This is the shaft that a steering servo shows to the car: gear inside, horn outside, half in the wet. Heights in mm from the lower bearing's underside.
- Bearings: 6 x 10 x 3 at 0 and 6 x 13 x 3.5 at 12.6; both must slip on.
- Driven at 11 between centres by a pinion: module 0.5, 12 teeth, 20°, shift +0.35, from 6.45. A wheel passes over at 10.25 and comes within 4.14 of this axis; keep 0.35 clear below it. Another turns beside the shaft, on the pinion's axis, from 3.55 to 4.55 and comes within 3.75 of this axis.
- Horn: 25-tooth spline, 5.9 across, M3 screw, top at 22.3. The cover's boss ends at 18.5 and the horn must not rub on it.
- A 6 x 1.2 O-ring runs on the shaft from 16.4 to 17.85.
- Fixed lugs, radius 5.3 outwards, rise from a fixed floor at 3.3 to 6.1 and have their faces 109° each side of centre, which points away from the pinion; stop at ±100°. The wall round them has a 7.85 radius.
- A plastic sleeve, 4.26 across with a flat 1.68 from the axis and 3.5 long, is pressed in below and turns a sensor.
- 1.57 N m, and 157 N sideways at the top. 5,000 a year.

Teeth, spline, stop dog and a flatted socket would each need their own cut from bar. Metal injection moulding forms them together, which pays at 5,000 a year. Stainless 420 resists the wet and hardens to 48 HRC for the teeth and the seal's track.

The 32 teeth are 3.5 mm wide and end 0.35 mm below the passing wheel. Their roots are rounded to 0.2 mm, because 196 N bends them there. A recess 12 mm wide and 2.2 mm deep takes weight out of the wheel.

Both journals are ground to 5.99 mm to slip into the bearings. A cone at the foot of the spline leads seal and bearing on, and holds the horn 0.4 mm above the boss.

The dog is 18° wide and 7.6 mm in radius, so it meets the lugs at 100°. Even there it is 3 mm clear of the wheel that turns at its height, as that lies on the far side of the shaft from the dog's centre position. A 3 mm cored hole above the sleeve lightens the shaft. It stops 1.5 mm short of the horn screw's hole, so water can't reach the sensor that way.

The model, in CadQuery:

```python
"""Output gear. The solid's z = 0 is the underside of the wheel, 6.4 mm above the lower bearing's underside.

The constants ending in _Z, SPLINE_TOP and the 34 in OUTPUT_CORE are heights from the case's underside, 21 mm below that of the bearing.
"""

import math
import cadquery as cq

DRAFT = 0.6
LEAD_IN = 0.3
FIT = 0.05  # hub and collar taper by this a side, and the cone ends this far inside the spline's roots
SHIFT, BACKLASH, PRESSURE_ANGLE = 0.35, 0.02, 20
FINE_PINION = (0.3, 13, SHIFT)
LAST_PINION, LAST_WHEEL = (0.5, 12, SHIFT), (0.5, 32, -SHIFT)
OUTPUT_ROOT_R = 0.2  # the moulded teeth of the output gear get no root fillet from a hob
EDGE_BREAK = 0.1
FIRST_FACE, STEPPED_FACE, THIRD_FACE, OUTPUT_FACE = 1, 1.2, 2, 3.5
END_FLOAT, GEAR_GAP = 0.15, 0.35
FIRST_PINION = (FINE_PINION, STEPPED_FACE + 2 * GEAR_GAP, 4.1, FIRST_FACE, 3.6)
THIRD_PINION = (LAST_PINION, 3.8, 6.2, THIRD_FACE, 5.5)
BUSH_PROUD = 0.2
DECK_BUSH_FLANGE = (5, 0.25)
PLATE_Z = 24.3
FIRST_Z = PLATE_Z + DECK_BUSH_FLANGE[1]
THIRD_Z = FIRST_Z + FIRST_FACE + FIRST_PINION[1]
THIRD_WHEEL_Z = THIRD_Z + THIRD_PINION[1]
OUTPUT_Z = THIRD_WHEEL_Z - GEAR_GAP - OUTPUT_FACE
COVER_BUSH_Z = THIRD_WHEEL_Z + THIRD_FACE + END_FLOAT
SPLINE_TEETH, SPLINE_D, SPLINE_ROOT_D, SPLINE_L, SPLINE_TOP, SPLINE_CHAMFER = 25, 5.9, 5.3, 4, 43.3, 0.4
SPLINE_RUN_OUT = 0.6  # a cone that leads seal and bearing onto the journal, and stops the horn 0.4 above the boss
HORN_SCREW_D, HORN_THREAD_L, HORN_DRILL_D, HORN_DRILL_L, DRILL_POINT = 3, 5.5, 2.5, 7, 118
JOURNAL_D, HUB_D, COLLAR_D, WEB_RECESS, OUTPUT_CORE = 5.99, 6.8, 7.6, (12, 2.2), (3, 34)  # both journals slip into their bearings
UPPER_BEARING_Z = COVER_BUSH_Z + BUSH_PROUD
LOWER_BEARING, LOWER_BEARING_Z = (6, 10, 3, 0.5), 21  # MR106ZZ, 218 N static
HUB_Z, COLLAR_Z = LOWER_BEARING_Z + LOWER_BEARING[2], UPPER_BEARING_Z - END_FLOAT
DOG_R = 7.6
DOG_ANGLE = 18
DOG_Z = 24.55
DRIVER = (4.2, 1.65)
DRIVER_L = 3.5


def polar(radius, angle):
    return radius * math.cos(angle), radius * math.sin(angle)


def turned(*points, angle=360):
    """A profile of (radius, z) points, revolved about Z from +X."""
    return cq.Workplane("XZ").polyline(points).close().revolve(angle, (0, 0, 0), (0, 1, 0))


def sector(inner, outer, height, angle):
    """A piece of a ring that stands on z = 0 and is centred on +X."""
    ring = turned((inner, 0), (outer, 0), (outer, height), (inner, height), angle=angle)
    return ring.rotate((0, 0, 0), (0, 0, 1), -angle / 2)


def flatted_circle(diameter, flat, z):
    radius = diameter / 2
    half = math.sqrt(radius**2 - flat**2)
    return cq.Workplane("XY", origin=(0, 0, z)).moveTo(flat, half).threePointArc((-radius, 0), (flat, -half)).close()


def tip_radius(gear):
    module, teeth, shift = gear
    return module * (teeth / 2 + 1 + shift)


def half_tooth(gear, radius, backlash):
    """Half the angle that an involute tooth covers at this radius."""
    module, teeth, shift = gear
    alpha, pitch = math.radians(PRESSURE_ANGLE), module * teeth / 2
    involute = lambda angle: math.tan(angle) - angle
    thickness = module * (math.pi / 2 + 2 * shift * math.tan(alpha)) - backlash
    return thickness / (2 * pitch) + involute(alpha) - involute(math.acos(min(pitch * math.cos(alpha) / radius, 1)))


def gear_outline(gear, backlash=BACKLASH):
    """Spur teeth, the first on +X."""
    module, teeth, _ = gear
    tip, step = tip_radius(gear), 2 * math.pi / teeth
    root = tip - 2.25 * module
    flank = [(r, half_tooth(gear, r, backlash)) for r in (root, (root + tip) / 2, tip)]
    outline = cq.Workplane("XY").moveTo(*polar(root, -flank[0][1]))
    for middle in (k * step for k in range(teeth)):
        rising = [polar(r, middle - half) for r, half in flank]
        falling = [polar(r, middle + half) for r, half in reversed(flank)]
        outline = (
            outline.threePointArc(rising[1], rising[2])
            .threePointArc(polar(tip, middle), falling[0])
            .threePointArc(falling[1], falling[2])
            .threePointArc(polar(root, middle + step / 2), polar(root, middle + step - flank[0][1]))
        )
    return outline.close()


def spline_points():
    step = 2 * math.pi / SPLINE_TEETH
    tooth = [(SPLINE_ROOT_D, -0.39), (SPLINE_D, -0.12), (SPLINE_D, 0.12), (SPLINE_ROOT_D, 0.39)]
    return [polar(d / 2, (k + share) * step) for k in range(SPLINE_TEETH) for d, share in tooth]


def output_spline():
    """The spline, standing on the journal of the output gear."""
    top = SPLINE_TOP - OUTPUT_Z
    spline = cq.Workplane("XY", origin=(0, 0, top - SPLINE_L)).polyline(spline_points()).close().extrude(SPLINE_L)
    return spline.cut(
        turned((SPLINE_D / 2 - SPLINE_CHAMFER, top), (SPLINE_D, top), (SPLINE_D, top - SPLINE_CHAMFER - SPLINE_D / 2))
    )


def output_hollow():
    """The flatted seat of the sensor driver, and the cored hole above it."""
    foot, (core_d, core_top) = LOWER_BEARING_Z - OUTPUT_Z, OUTPUT_CORE
    seat_top, core_end = foot + DRIVER_L, core_top - OUTPUT_Z
    lead_in = DRIVER[0] / 2 - DRIVER[1] + 2 * EDGE_BREAK
    core_foot_r = core_d / 2 + (core_end - seat_top) * math.tan(math.radians(DRAFT))
    return (
        flatted_circle(*DRIVER, foot)
        .extrude(DRIVER_L)
        .union(turned((0, foot), (DRIVER[0] / 2 + EDGE_BREAK, foot), (DRIVER[1] - EDGE_BREAK, foot + lead_in), (0, foot + lead_in)))
        .union(turned((0, seat_top), (core_foot_r, seat_top), (core_d / 2, core_end), (0, core_end)))
    )


def output_body():
    """The output gear without its horn thread. z = 0 is the underside of the wheel."""
    foot, hub, collar, run_out = (z - OUTPUT_Z for z in (LOWER_BEARING_Z, HUB_Z, COLLAR_Z, SPLINE_TOP - SPLINE_L))
    journal = JOURNAL_D / 2
    root_limit = tip_radius(LAST_WHEEL) - LAST_WHEEL[0]
    wheel = (
        gear_outline(LAST_WHEEL)
        .extrude(OUTPUT_FACE)
        .edges("|Z")
        .filter(lambda e: math.hypot(e.Center().x, e.Center().y) < root_limit)
        .fillet(OUTPUT_ROOT_R)
    )
    web_r, web_z = WEB_RECESS[0] / 2, OUTPUT_FACE - WEB_RECESS[1]
    recess = turned((0, web_z), (web_r - EDGE_BREAK, web_z), (web_r, OUTPUT_FACE), (0, OUTPUT_FACE))
    # lower journal, hub, collar, upper journal and the run-out of the spline
    shaft = turned(
        (0, foot), (journal - LEAD_IN, foot), (journal, foot + LEAD_IN), (journal, hub), (HUB_D / 2, hub), (HUB_D / 2 + FIT, 0),
        (COLLAR_D / 2 + FIT, 0), (COLLAR_D / 2, collar), (journal, collar), (journal, run_out),
        (SPLINE_ROOT_D / 2 - FIT, run_out + SPLINE_RUN_OUT + EDGE_BREAK), (0, run_out + SPLINE_RUN_OUT + EDGE_BREAK),
    )
    dog = sector(journal, DOG_R, OUTPUT_Z - DOG_Z, DOG_ANGLE).translate((0, 0, DOG_Z - OUTPUT_Z))
    return wheel.cut(recess).union(shaft).union(output_spline()).union(dog).cut(output_hollow())


top, point = SPLINE_TOP - OUTPUT_Z, HORN_DRILL_D / 2 / math.tan(math.radians(DRILL_POINT / 2))
# tapped hole for the horn screw
horn_hole = turned(
    (0, top - HORN_DRILL_L - point),
    (HORN_DRILL_D / 2, top - HORN_DRILL_L),
    (HORN_DRILL_D / 2, top - HORN_THREAD_L),
    (HORN_SCREW_D / 2, top - HORN_THREAD_L),
    (HORN_SCREW_D / 2, top),
    (0, top),
)

result = output_body().cut(horn_hole)
```
